Each tape drive sits in a sled that slides into its bay from the rear, on one rail at each side.

Requirements, measured from the bay wall's face:
- The sled's side passes at 9.5 mm. On it is a plastic runner 260 mm long, 18.6 mm high and 4 mm thick, with tapered ends. Two rivet heads on the runner's middle line stand 1.8 mm proud of its face.
- The rail guides the runner up and down with little play, so that a blind-mate plug at the rear finds its socket.
- One design serves both walls.
- Fixing: two 2.9 x 9.5 mm tapping screws through the 1.5 mm wall, 220 mm apart along the rail, one 13.2 mm above the middle and one 13.2 mm below. Seen from inside the bay, the upper one is on the right, on both walls.
- Load: half of a 4.5 kg sled, 22 N.
- Flame class V0.
- 18,000 a year.

Eighteen thousand a year pays for a mould, and ABS V0 meets the flame class.

The rail is a channel 274 mm long and 34 mm wide. Its groove is 19 mm at the floor and widens with the draft to 19.1 mm at the runner's face, so the 18.6 mm runner has 0.5 mm of play. The lips stand 8.5 mm high and stay 1 mm clear of the sled's side; the runner, whose face is 5.5 mm from the wall, reaches 3 mm into the groove, and its rivet heads clear the floor by 1.7 mm.

Solid lips of 7.5 mm would sink as they cool. They are cored from the wall side, which leaves sides of about 1.85 mm and a 2 mm roof, near the 2 mm of the groove's floor. The coring stops for 6 mm at each screw, so the thread has full material. The two screw points lie diagonally, and the same moulding fits either wall.

A slit in the floor frees a tongue, and short slots open the lips' roofs. The tongue is flat and the wall has no hole for it, so it locates nothing: the two screws place the rail, and the slit can be left out of the mould.

CAD program (CadQuery, mm):

```python
"""Sled rail, laid flat: the bay wall's face is z = 0, z points to the sled, and x runs along the rail."""

import math
import cadquery as cq

PILOT = 2.3
DRAFT = 0.5
RAIL_L = 274
RAIL_W = 34
RAIL_H = 8.5
RAIL_GROOVE = 19
RAIL_WALL = 2


def drafted(x, y, length, width, height):
    """A block standing on z = 0, centred on x and y, that narrows toward its top by the draft."""
    d = height * math.tan(math.radians(DRAFT))
    return cq.Workplane("XZ", origin=(x, y, 0)).wedge(
        length, height, width, d, d, length - d, width - d, centered=(True, False, True)
    )


def pocket(x, y, length, width, depth, r):
    """A moulded pocket, from its mouth to its floor, with its inside corners rounded."""
    return drafted(x, y, length, width, depth).edges("not <Z").fillet(r)


SIDES = (-1, 1)
RAIL_HOLES = [(s * 110, s * 13.2) for s in SIDES]

half, lip, mid = RAIL_L / 2, (RAIL_W - RAIL_GROOVE) / 2, (RAIL_W + RAIL_GROOVE) / 4
roof, r = RAIL_H - RAIL_WALL, RAIL_WALL / 2

p = cq.Workplane("XY").rect(RAIL_L - 1, RAIL_GROOVE + 1).extrude(RAIL_WALL)
for s in SIDES:
    p = p.union(drafted(0, s * mid, RAIL_L, lip, RAIL_H))
p = p.edges(
    cq.selectors.BoxSelector((-1, -mid, RAIL_WALL - 0.1), (1, mid, RAIL_WALL + 0.1))
).fillet(r)

for s in SIDES:
    for a, b in ((2 - half, 107), (113, half - 2)):
        p = p.cut(pocket(s * (a + b) / 2, s * mid, b - a, 2 * 1.9, roof, r))

slots = (
    cq.Workplane("XY", origin=(0, 0, roof - r))
    .pushPoints([(x, s * mid) for x in (-122, -30, 30, 122) for s in SIDES])
    .rect(12, 3)
    .extrude(RAIL_WALL + r)
)
# frees a flat tongue
tongue = (
    cq.Workplane("XY")
    .polyline([(-44, -7), (-24, -7), (-24, -4.5), (-40, -4.5), (-40, 4.5), (-24, 4.5), (-24, 7), (-44, 7)])
    .close()
    .extrude(RAIL_WALL)
)
holes = cq.Workplane("XY").pushPoints(RAIL_HOLES).circle(PILOT / 2).extrude(RAIL_H)

result = p.cut(slots).cut(tongue).cut(holes)
```
